Please keep a ball bearing from walking out of a robot's wrist. It is a 6814, 70 by 90 by 10 mm, in a plain through bore, with its outer face flush with the housing's. Its outer ring starts at 76.6 mm diameter; the inner ring turns with the wrist and must not be touched.

The housing offers eight M4 threads on a 101 mm circle round the bearing. A belt pulley's hub begins 12 mm outside the face, and a turning 40 mm nose stands 10 mm out of it. With the tilt axis upright, the bearing may be pushed outward by up to 300 N. A cover keeps most of the dust off. We make 120 robots a year, with one such bearing each.

Only the outer ring may be held, so a flat ring over the joint is enough. Its 85 mm hole covers the bearing's outer ring by 2.5 mm and stays more than 4 mm away from the inner one. The outside is 110 mm, which leaves material round the eight 4.5 mm holes.

With 300 N on the lip and about 7 mm of lever to the screw circle, the moment is some 6.4 N mm per millimetre of circumference. In 2 mm sheet that gives about 10 MPa, so mild steel is ample. Ring and M4 cap heads together stand 6 mm proud, half of the room before the pulley.

It is laser cut from S235 sheet, tumbled to take the edges off, and zinc plated. There is nothing to bend or machine.

The model, in FreeCAD:

```python
"""Bearing retainer."""

import math
import FreeCAD as App
import Part
from FreeCAD import Vector


def ring_of(count, circle):
    """Points on a bolt circle, which straddle the axes."""
    turns = [math.radians(180 / count + 360 * k / count) for k in range(count)]
    return [(circle / 2 * math.cos(t), circle / 2 * math.sin(t)) for t in turns]


clearance = 4.5  # ISO 273
case_circle, case_count = 101, 8
RETAINER = (85, 110, 2)

inner, outer, thick = RETAINER
ring = Part.makeCylinder(outer / 2, thick)
bore = Part.makeCylinder(inner / 2, thick)
case_holes = [Part.makeCylinder(clearance / 2, thick, Vector(x, y, 0)) for x, y in ring_of(case_count, case_circle)]

result = ring.cut([bore] + case_holes)
Part.show(result)
```
